A robot's tool is turned by two belts in series. This upright shaft, on the elbow axis, joins them. Measured up from the underside of the lower pulley:

- lower pulley, bore 8 mm, 0 to 16.2, held by two M3 screws from opposite sides at 13.2
- lower bearing, bore 8 mm, inner ring 10.6 mm outside, 29.7 to 34.7
- upper pulley, bore 8 mm, 36.2 to 49.2, with one M4 set screw at 42.7
- spacer ring, 49.2 to 50.7
- upper bearing, like size, 50.7 to 55.7

The bearings' outer rings slide into their seats by hand, so the inner rings must not creep. Peak torque is 0.7 N m, reversing, at about 330 rpm. Side loads with belt tension are taken as 70 N at the lower pulley, 4.7 up, and 150 N at the upper. The space is covered and dry. We need 300 a year.

The lower pulley hangs 27.5 mm below the middle of its bearing, which makes that bearing the critical section: 70 N × 27.5 mm on an 8 mm shaft gives 38 N/mm². Turned 303 stainless takes this easily, so I keep one diameter of 8 mm over the whole 55.7 mm.

The exception is a collar, 10.5 mm across and 1.5 mm thick, from 34.7 to 36.2. It fills the gap between lower bearing and upper pulley and fixes both heights. At 10.5 mm it bears on the inner ring only. Everything else goes on from the two ends, which have 0.5 mm chamfers. The bearing seats are k5, so the inner rings are pressed on and can't creep.

Flats are 0.5 mm deep. The upper pulley has one, 8 mm long, centred on its screw. The lower end has two opposite flats from the end up to 17.2, one for each M3 screw, and open at the end so that the pulley slides on with its screws started.

CAD program (CadQuery, mm):

```python
"""Relay shaft. Heights are above the robot's bench; the underside of the lower pulley, the brief's zero, is at 194.3."""

import cadquery as cq

CASE_BELT_Z = 199
DOG_Z = 207.5
FORE_FLOOR = 229
FORE_CEILING = 245
FORE_BELT_Z = 237
SHAFT_D = 8
COLLAR_D = 10.5
COLLAR_T = 1.5
FLAT = 0.5
CASE_PULLEY_H = 9.4
BEARINGS = {  # bore, outside, width, inner ring's outside
    "688": (8, 16, 5, 10.6), "6803": (17, 26, 5, 19.9),
    "6000": (10, 26, 8, 15.1), "7001": (12, 28, 8, 17.1), "6005": (25, 47, 12, 32)}


def flat_on(diameter, z0, z1, depth=FLAT, side=1):
    """The flat of a shaft, on which a set screw bears."""
    return (
        cq.Workplane("XY")
        .box(diameter, 2 * diameter, z1 - z0, centered=(True, True, False))
        .translate((side * (diameter - depth), 0, z0))
    )


SHAFT_TOP, RELAY_LOW = FORE_CEILING + BEARINGS["688"][2], CASE_BELT_Z - CASE_PULLEY_H / 2

collar = FORE_FLOOR + COLLAR_T
shaft = (
    cq.Workplane("XZ")
    .polyline([
        (0, RELAY_LOW),
        (SHAFT_D / 2 - 0.5, RELAY_LOW),
        (SHAFT_D / 2, RELAY_LOW + 0.5),
        (SHAFT_D / 2, FORE_FLOOR),
        (COLLAR_D / 2, FORE_FLOOR),
        (COLLAR_D / 2, collar),
        (SHAFT_D / 2, collar),
        (SHAFT_D / 2, SHAFT_TOP - 0.5),
        (SHAFT_D / 2 - 0.5, SHAFT_TOP),
        (0, SHAFT_TOP),
    ])
    .close()
    .revolve(360, (0, 0, 0), (0, 1, 0))
)
shaft = shaft.cut(flat_on(SHAFT_D, FORE_BELT_Z - 4, FORE_BELT_Z + 4))
for side in (-1, 1):
    shaft = shaft.cut(flat_on(SHAFT_D, RELAY_LOW, DOG_Z + 4, side=side))

result = shaft
```
